Corner bumpers on a hospital trolley hang below stainless brackets, and this part joins the two. Above it is the bracket's flat foot, 5 mm thick, and 22 mm lower the top of a 5 mm stainless arm whose end is rounded to 32 mm across. An M8 screw runs up through arm, part and foot on one axis. The bumper roller sits on the arm 58 mm from that axis, with its middle 41 mm below the foot. Low furniture strikes it with about 1 kN from any side, and the arm must not turn. The area is washed with disinfectant. 400 a year.

A knock of 1 kN at the roller bends the joint with 1,000 × 41 = 41 N·m and twists it with 1,000 × 58 = 58 N·m. A screw alone would let the arm turn, so the post is made for welding to foot and arm.

It is a plain round, 32 mm in diameter and 22 mm long. That matches the arm's rounded end and gives each weld a ring of the largest size that fits. The arm's end lies flush with the post and leaves no ledge for a fillet, so the throat is only about 1 mm. That ring lies 41 − 22 = 19 mm above the roller's middle, so it sees about 24 MPa in bending and 36 in twist. At the foot, where the full 41 N·m acts, a ring with the same throat sees about 51 and 36.

Stainless 304, like its neighbours, welds to them directly and needs no paint that knocks would chip. The post is turned from bar and parted off. Both faces are square, with 0.5 mm chamfers, and a 9 mm hole lets the M8 screw through.

The model, in build123d:

```python
"""Bumper post."""

import math
from build123d import *

Z = Vector(0, 0, 1)
PITCH = {3: 0.5, 4: 0.7, 5: 0.8, 6: 1, 8: 1.25, 10: 1.5, 12: 1.75}  # ISO metric coarse
CLEAR = {3: 3.4, 4: 4.5, 5: 5.5, 6: 6.6, 8: 9, 10: 11, 12: 12.5}
BUMPER_DROP = 22
DRILLED = []


def outline(*corners):
    """A face in XY through corners (x, y) or (x, y, radius)."""
    points = [Vector(*tuple(c)[:2]) for c in corners]
    edges, ends = [], []
    for k, (corner, p) in enumerate(zip(corners, points)):
        radius = corner[2] if isinstance(corner, tuple) and len(corner) > 2 else 0
        a, b = (points[k - 1] - p).normalized(), (points[(k + 1) % len(points)] - p).normalized()
        half = math.acos(max(-1, min(1, a.dot(b)))) / 2
        ends.append((p + a * radius / math.tan(half), p + b * radius / math.tan(half)))
        if radius:
            edges.append(Edge.make_three_point_arc(ends[-1][0], p + (a + b).normalized() * (radius / math.sin(half) - radius), ends[-1][1]))
    edges += [Edge.make_line(a[1], b[0]) for a, b in zip(ends, ends[1:] + ends[:1]) if (a[1] - b[0]).length > 1e-6]
    face = Face(Wire(edges))
    return face if face.normal_at().Z > 0 else -face


def turned(*profile, mode=Mode.ADD):
    """Revolves corners (radius, z) about Z."""
    revolve(Plane.XZ * outline(*profile), Axis.Z, mode=mode)


def hole(d, depth, spots, into=Z, tap=False, blind=False, ream=False, sink=0, fine=0):
    """Machined holes. A blind thread is drilled two pitches deeper; sink is a 90 degree countersink's diameter, fine a fine thread's pitch."""
    for spot in spots:
        start = Plane(origin=Vector(*spot), z_dir=into)
        tools = [Solid.make_cylinder(d / 2, depth, start)]
        if tap and blind:
            tools.append(Solid.make_cylinder((d - PITCH[d]) / 2, depth + 2 * PITCH[d], start))
        if sink:
            tools.append(Solid.make_cone(sink / 2, 0, sink / 2, start))
        add(tools[0].fuse(*tools[1:]) if tools[1:] else tools[0], mode=Mode.SUBTRACT)
        DRILLED.append(dict(at=start.origin, into=Vector(into), d=d, depth=depth, tap=tap, blind=blind, ream=ream, sink=sink, fine=fine))


def chamfered_pin(d, length, edge=0.5):
    turned((0, 0), (d / 2 - edge, 0), (d / 2, edge), (d / 2, length - edge), (d / 2 - edge, length), (0, length))


with BuildPart() as p:
    chamfered_pin(32, BUMPER_DROP)
    hole(CLEAR[8], BUMPER_DROP, [(0, 0, BUMPER_DROP)], -Z)

result = p.part
```
